At the outer end of a manipulator's boom, a fork of two 15 mm plates, 120 mm apart inside, hinges on the boom link. Your part is the hinge's axle. From the fork's middle plane, two ball bearings of 30 mm bore are centred at ±45 mm. A distance tube of 30.5 mm bore, 70 mm long, keeps their inner rings apart. Outside them, sleeves of 30 mm bore run out through the plates and end at ±75.2 mm. A cap 42 mm across and 8 mm thick goes on each end with a countersunk M10x25 screw, and must clamp sleeves, bearings and tube as one stack. The hinge carries up to 14 kN across the axle, shared evenly, or about 10 kN on one bearing when the arm is swung aside, and rocks through 77 degrees. It must slide in by hand. Two per machine makes 80 a year.

For the caps to clamp the stack, the pin has to be shorter than it. The stack measures 150.4 mm, so I make the pin 149.6 mm and each cap bears on its sleeve with 0.4 mm left over the pin's end.

The diameter is 29.96 mm, which slides into 30 mm bores by hand with little shake. The swung arm is the worst case: 10 kN acts over the 22.5 mm between plate centre and bearing centre. That bends the pin with 225 Nm, or about 85 MPa, easy for 42CrMo4.

It is turned and then ground to size. Each end has an M10 thread 20 mm deep, since the screw reaches 17 mm past its cap, and a 1 mm chamfer to lead it through the bearings.

The part in FreeCAD (millimetres):

```python
"""Elbow pin."""

import FreeCAD as App
import Part
from FreeCAD import Vector

PIN_D = 30
PIN_PLAY, PIN_SHORT = 0.04, 0.4  # each pin ends short, so that its caps clamp what it carries
ELBOW_T = 15
ELBOW_GAP = 120
PITCH = {5: 0.8, 6: 1, 8: 1.25, 10: 1.5, 12: 1.75, 16: 2, 27: 2}


def facing(point, normal):
    """A place on a face: its z points out of the material."""
    return App.Placement(point, App.Rotation(Vector(0, 0, 1), normal))


def tapped_hole(d, depth):
    """A blind thread, with the tap drill's hole three pitches deeper."""
    pitch = PITCH[d]
    core, floor = (d - pitch) / 2, -depth - 3 * pitch
    bore = Part.makeCylinder(d / 2, depth, Vector(0, 0, -depth))
    drill = Part.makeCylinder(core, 3 * pitch, Vector(0, 0, floor))
    tip = Part.makeCone(0, core, 0.6 * core, Vector(0, 0, floor - 0.6 * core))
    return bore.multiFuse([drill, tip])


d = PIN_D - PIN_PLAY
length = ELBOW_GAP + 2 * ELBOW_T - PIN_SHORT
thread = 10
depth = 20

piece = Part.makeCylinder(d / 2, length, Vector(0, 0, -length / 2))
piece = piece.makeChamfer(1, [e for e in piece.Edges if isinstance(e.Curve, Part.Circle)])
for s in (-1, 1):
    hole = tapped_hole(thread, depth)
    place = facing(Vector(0, 0, s * length / 2), Vector(0, 0, s))
    piece = piece.cut(hole.transformed(place.toMatrix()))

result = piece
Part.show(result)
```
